- Job: carries one end of three parallel shafts in the gear chamber of an indexing table, and takes the cam's thrust both ways.
- Datum: cam axis, and the flat face of the iron housing that the part sits on.
- Cam: runs in a hardened sleeve, 60 mm outside, that must stay put. A thrust bearing ring, 60 to 85 mm, presses on each side of the part.
- Two 6204 ball bearings (47 x 14 mm), 4 to 18 mm from the housing face: one 72 mm to the side, one 125.7 mm to the side and 6 mm up.
- The housing face has openings of 124 mm round the cam and 40 mm round the first ball bearing's axis.
- Room: from -65 to +190 mm sideways and -57 to +60 mm in height. Gears turn from 35 mm off the face onward.
- Loads: 5.9 kN thrust either way (600 N m on the table, taken 101 mm from its axis), about 4 kN radial at the cam.
- Gear mesh depends on the centre distances, also after refitting.
- In oil; 400 a year.

Three shaft centres must stay true to each other, so all the seats belong in one piece and are bored in one set-up. I mill it from C45 flat bar, 219 x 110 x 18 mm, and grind both faces parallel, because the thrust rings rest against them.

The ball bearings sit in pockets 14 mm deep, which leaves a 4 mm shoulder with a 41 mm hole. Their seats are 54 mm apart, so 7 mm of metal stays between them. The sleeve's seat is 59.94 mm, 0.06 mm tight.

The plate is 110 mm high and does not span the 124 mm opening, so thrust bends it like a beam between the screws on either side of the cam. Half the thrust, 2,950 N, acts on each side, on average 23 mm from the cam axis, and the screws stand 53 mm from it: 2,950 × 30 = 88,500 N mm. Above and below the sleeve 50 mm of the height is left, which gives 88,500 / (50 × 18² / 6) = 33 N/mm². C45 yields at about 300, which leaves ample room for the peak at the bore's edge. Six M8 screws hold it, four of them close round that opening, where the pull is.

Two 8 mm dowels, 107 mm apart, bring it back to the same place. One sits in a round hole, the other in a slot that points at the first and takes up the scatter of their distance.

CAD program (FreeCAD, mm):

```python
"""Bearing plate. The cam axis stands at x = -94, y = 76, and the face on the housing at z = 145.
x runs sideways to the ball bearings, y upward and z away from the housing face."""

import math
import FreeCAD as App
import Part
from FreeCAD import Vector

CAM_MODULE = 2
CAM_TEETH = 58
PINION_TEETH = 14
INPUT_MODULE, COUNTER_TEETH, INPUT_TEETH = 1.5, 53, 19
CAM_Y, CAM_Z, DRIVE_Z = -94, 76, 82
COUNTER_Y = CAM_Y + CAM_MODULE * (CAM_TEETH + PINION_TEETH) / 2
INPUT_CENTRES = INPUT_MODULE * (COUNTER_TEETH + INPUT_TEETH) / 2
INPUT_RISE = math.degrees(math.asin((DRIVE_Z - CAM_Z) / INPUT_CENTRES))
INPUT_Y = COUNTER_Y + INPUT_CENTRES * math.cos(math.radians(INPUT_RISE))
CAM_AXIS, COUNTER_AXIS = (CAM_Y, CAM_Z), (COUNTER_Y, CAM_Z)
INPUT_AXIS = (INPUT_Y, DRIVE_Z)
TIGHT = 0.06
SEAT = 0.01
CLEARANCE = {5: 5.5, 6: 6.6, 8: 9}
DOWEL_D = 8
DOWEL_SLOT = (1, DOWEL_D + SEAT)  # for the second dowel of a pair: length of its flanks, width
SEAT_CHAMFER = 0.8
THRUST_CAGE = (60, 85, 3, 7.8, 72.5)
CAM_SLEEVE_SEAT_D = THRUST_CAGE[0] - TIGHT
CARRIER_X, CARRIER_Y, CARRIER_Z, CARRIER_R = (145, 163), (-155, 64), (21, 131), 9
CARRIER_SCREWS = [(-146, 30), (-146, 122), (-40, 122), (-40, 30), (55, 122), (55, 30)]
CARRIER_DOWELS = [(-20, 30), (35, 122)]
BALL_BEARING = (20, 47, 14)
BEARING_SHOULDER_D = 41


def bored(d, depth):
    """The room of a seat that goes down from z = 0, with a chamfer at its mouth."""
    bore = Part.makeCylinder(d / 2, depth - SEAT_CHAMFER, Vector(0, 0, -depth))
    mouth = Part.makeCone(d / 2, d / 2 + SEAT_CHAMFER, SEAT_CHAMFER, Vector(0, 0, -SEAT_CHAMFER))
    return bore.fuse(mouth)


def dowel_slot(first, second):
    """The slot for the second dowel of a pair. It points at the first, and so takes up the scatter of their distance."""
    x, r = DOWEL_SLOT[0] / 2, DOWEL_SLOT[1] / 2
    outline = Part.Wire([
        Part.LineSegment(Vector(-x, -r, 0), Vector(x, -r, 0)).toShape(),
        Part.Arc(Vector(x, -r, 0), Vector(x + r, 0, 0), Vector(x, r, 0)).toShape(),
        Part.LineSegment(Vector(x, r, 0), Vector(-x, r, 0)).toShape(),
        Part.Arc(Vector(-x, r, 0), Vector(-x - r, 0, 0), Vector(-x, -r, 0)).toShape(),
    ])
    slot = Part.Face(outline)
    angle = math.degrees(math.atan2(first[1] - second[1], first[0] - second[0]))
    slot.Placement = App.Placement(Vector(*second, 0), App.Rotation(Vector(0, 0, 1), angle))
    return slot


thickness = CARRIER_X[1] - CARRIER_X[0]
plate = Part.makeBox(CARRIER_Y[1] - CARRIER_Y[0], CARRIER_Z[1] - CARRIER_Z[0], thickness,
                     Vector(CARRIER_Y[0], CARRIER_Z[0], CARRIER_X[0]))
plate = plate.makeFillet(CARRIER_R, [e for e in plate.Edges if e.BoundBox.ZLength > thickness / 2])

holes = [(axis, BEARING_SHOULDER_D) for axis in (COUNTER_AXIS, INPUT_AXIS)]
holes += [(screw, CLEARANCE[8]) for screw in CARRIER_SCREWS]
holes.append((CARRIER_DOWELS[0], DOWEL_D))
cuts = [Part.makeCylinder(d / 2, thickness, Vector(*centre, CARRIER_X[0])) for centre, d in holes]
slot = dowel_slot(*CARRIER_DOWELS).extrude(Vector(0, 0, thickness))
cuts.append(slot.translated(Vector(0, 0, CARRIER_X[0])))
plate = plate.cut(cuts)

# housing seats 6204
seats = [bored(*BALL_BEARING[1:]).translated(Vector(*axis, CARRIER_X[1])) for axis in (COUNTER_AXIS, INPUT_AXIS)]
seats.append(bored(CAM_SLEEVE_SEAT_D, thickness).translated(Vector(*CAM_AXIS, CARRIER_X[1])))
plate = plate.cut(seats)

result = plate
Part.show(result)
```
